A drone carries a solar laminate over its back, and this part frames and supports it. Datum: the middle of the drone's belly, z up.

The laminate is 256 x 216 x 2 mm with R21 corners, and its underside is at z 49. It is thin and needs support inside its edge. The drone's back is flat at z 38 and 1.8 mm thick, and offers four 2.9 mm tapping screws, 9.5 long, from below at x ±76, y ±65. A computer and a docking block stand on the back between those screws, up to z 47, within x -64 to 9 and y ±33. Air should pass under the panel to cool it.

The load is the 145 g panel in flight, and hands that lift the drone by its edge. Every gram costs flight time. Sun and rain. Sixty a year.

A large, light frame with ribs and bosses suits a PA12 print, painted against the sun.

The rim is 274 x 234 mm, 9 mm wider than the laminate on each side, and stands from z 40 to 52, so its edge protects the panel's. I hollow it from below to a 2.4 mm outer wall. What stays under the laminate's edge is a ledge 5 mm wide and 1.5 thick. The pocket has 0.8 mm of play all round for the bond. A PA12 print strays by about 0.3 %: with only 0.3 mm of play, a 256.6 mm pocket could come out at 255.8, and the 256 mm laminate would not go in. Drawn 257.6 mm long, the smallest pocket is 256.8 mm, and the bond fills the gap.

Four bosses, 10 mm across, stand on the back at z 38 and reach the laminate. Their 2.3 mm holes are 9 deep, so the screws do not touch the panel. Ribs, 2 mm wide and 7 high, run through the bosses from wall to wall in both directions and carry the panel's field. They leave the middle free for the computer and the docking block.

The rim itself stays 2 mm off the back, which lets air through.

The model, in CadQuery:

```python
"""Solar rim."""

import cadquery as cq

SIDES = (-1, 1)


def grid(a, b, at=(0, 0)):
    """The four corners of an a by b pattern."""
    return [(at[0] + sa * a / 2, at[1] + sb * b / 2) for sa in SIDES for sb in SIDES]


DRONE_H = 38
RIM, RIM_Z, RIM_W = (274, 234, 30), (40, 52), 9
PANEL_Z = 49
RIM_SCREWS = grid(152, 130)


def level(z):
    return cq.Workplane("XY", origin=(0, 0, z))


def pad(z, size, height):
    """Extrudes a rounded rectangle (width, height, radius) from a level."""
    width, depth, radius = size
    return level(z).rect(width, depth).extrude(height).edges("|Z").fillet(radius)


def grown(size, by):
    return size[0] + 2 * by, size[1] + 2 * by, size[2] + by


PANEL = grown(RIM, -RIM_W)


def make_solar_rim():
    low, high = RIM_Z
    rim = (
        pad(low, RIM, high - low)
        .faces(">Z").edges().chamfer(3)
        .faces("<Z").edges().chamfer(1)
        .cut(pad(PANEL_Z, grown(PANEL, 0.8), high))  # the print strays by 0.3 %, and the bond fills the gap
        .cut(pad(low, grown(RIM, -2.4), PANEL_Z - low - 1.5))
        .cut(pad(low, grown(PANEL, -5), high))
    )
    ribs = level(low + 2)
    rib_h = PANEL_Z - low - 2
    for x in RIM_SCREWS[0][0], RIM_SCREWS[-1][0]:
        rim = rim.union(ribs.center(x, 0).rect(2, RIM[1] - 3).extrude(rib_h))
    for y in RIM_SCREWS[0][1], RIM_SCREWS[-1][1]:
        rim = rim.union(ribs.center(0, y).rect(RIM[0] - 3, 2).extrude(rib_h))
    screws = level(DRONE_H).pushPoints(RIM_SCREWS)
    rim = rim.union(screws.circle(10 / 2).extrude(PANEL_Z - DRONE_H))
    return rim.cut(screws.circle(2.3 / 2).extrude(9))


result = make_solar_rim()
```
